Behind a robot's right shoulder a removable cheek carries the rear end of the axis on which the arm swings sideways, so that the arm can be taken out backwards. Measured from the shoulder's centre, x outward, y forward, z up, it bolts to the shoulder's carrier on the plane y −27, with an M6 screw at x −37.5, z 22 that runs through a 9 mm steel spacer ending at y −19 in a 9.2 mm hole, and an M3 at x −40.5, z −20. A 14 mm trunnion on the y axis turns inside it as far back as y −44, followed by a 9 mm spacer and a 6 × 22 × 7 bearing at y −59 to −66 that takes about 60 N across the axis; 20 a year are needed.

The bearing sits 32 mm behind the mounting plane, so the cheek is a domed plate that grows into a 35 mm hub. A 15.5 mm bore passes the trunnion with 0.75 mm all round. The bearing is bonded into a seat 22.2 mm across at the hub's end. One side of the rim is cut back, which leaves the bearing in view there, and two shallow grooves run round the hub.

A 9 mm peg on the inner face follows the steel spacer into the carrier's hole. It locates the cheek, and the M6 screw runs through it. The M3 screw stops the cheek from turning about that peg.

It is PLA, printed with the inner face toward the bed, so the bearing seat is formed upright and open at the top. The peg stands 8 mm proud of that face and reaches the bed first, so the whole face needs support under it, which is cleaned off flat before the cheek is bolted on.

CAD program (CadQuery, mm):

```python
"""Right rear cheek."""

import cadquery as cq

PITCH_SEAM = -48
SEAM = 0.5  # each side of a turning seam
BOND = 0.1  # epoxy between a bearing's ring and its seat, each side: a print holds no press fit
HUB_BEARING = (6, 22, 7)
SPACER = (6.2, 9, 15)
HEADS = {3: 5.5}  # across
WASHERS = {6: (6.4, 12, 1.6)}
CLEARANCE = {3: 3.4, 6: 6.6}

COWL = [(PITCH_SEAM + SEAM, 43), (-13, 41), (23, 32)]  # place, radius
CHEEK_Y, CHEEK_R, HUB_D = 27, 21, 35
COWL_SIDE = [(-60, 46), (-13, 46), (-13, 25), (6, 20), (0, -CHEEK_R), (-16, -CHEEK_R), (-38, -32), (-38, -46), (-60, -46)]
YAW_RING = -59
# across the head's well, clearance, where the head bears, grip
CHEEK_BOLTS = [
    (WASHERS[6][1] + 0.7, CLEARANCE[6], (-37.5, -CHEEK_Y - 2, 22), 25),
    (HEADS[3] + 0.7, CLEARANCE[3], (-40.5, -CHEEK_Y - 5, -20), 5),
]
CHEEK_SLEEVE = (-37.5, -4, 22)


def turned(profile, at=0):
    """A profile of (radius, place) revolved about the yaw axis, places counted along -Y from at."""
    return (
        cq.Workplane("XY")
        .polyline([(r, at - place) for r, place in profile])
        .close()
        .revolve(360, (0, 0, 0), (0, 1, 0))
    )


def make_right_rear_cheek():
    hub = HUB_D / 2

    cowl = (
        cq.Workplane("XY")
        .moveTo(*COWL[0])
        .threePointArc(COWL[1], COWL[2])
        .lineTo(COWL[2][0], 0)
        .lineTo(COWL[0][0], 0)
        .close()
        .revolve(360, (0, 0, 0), (1, 0, 0))
    )
    outline = COWL_SIDE[::-1]
    side = cq.Sketch().polygon([*outline, outline[0]]).circle(CHEEK_R).clean()
    cheek = cowl.intersect(
        cq.Workplane("XZ", origin=(0, -CHEEK_Y, 0)).placeSketch(side).extrude(50 - CHEEK_Y)
    )

    grooves = [point for y in (45, 53) for point in ((hub, y - 1.4), (hub - 1, y - 0.4), (hub - 1, y + 0.4), (hub, y + 1.4))]
    cheek = cheek.union(
        turned([(0, 30), (hub + 2, 30), (hub + 2, 36), (hub, 40), *grooves, (hub, 58), (hub - 2.5, 60), (hub - 2.5, 66), (0, 66)])
    )

    # the window that shows the bearing
    cheek = cheek.cut(
        cq.Workplane("XZ", origin=(0, -62, 0))
        .polyline([(-6, 0), (-12, 30), (30, 30), (30, -8)])
        .close()
        .extrude(8)
    )

    # Takes a hub bearing over nearly its whole width; its bright outer ring shows in the chamfered mouth.
    r, bore, deep = HUB_BEARING[1] / 2 + BOND, 15.5, 35
    cheek = cheek.cut(
        turned(
            [(0, -deep), (bore / 2, -deep), (bore / 2, -0.6), (r - 2, -0.6), (r - 2, 0), (r, 0), (r, 6.4), (r + 0.6, 7), (0, 7)],
            YAW_RING,
        )
    )

    # the peg that follows the spacer into the carrier
    x, y, z = CHEEK_SLEEVE
    cheek = cheek.union(
        cq.Workplane("XZ", origin=(x, y - SPACER[2], z)).circle(SPACER[1] / 2).extrude(10)
    )

    # Counterbore and clearance hole
    for head, clear, at, grip in CHEEK_BOLTS:
        cheek = cheek.cut(cq.Workplane("XZ", origin=at).circle(head / 2).extrude(40))
        cheek = cheek.cut(cq.Workplane("XZ", origin=at).circle(clear / 2).extrude(-grip))
    return cheek


result = make_right_rear_cheek()
```
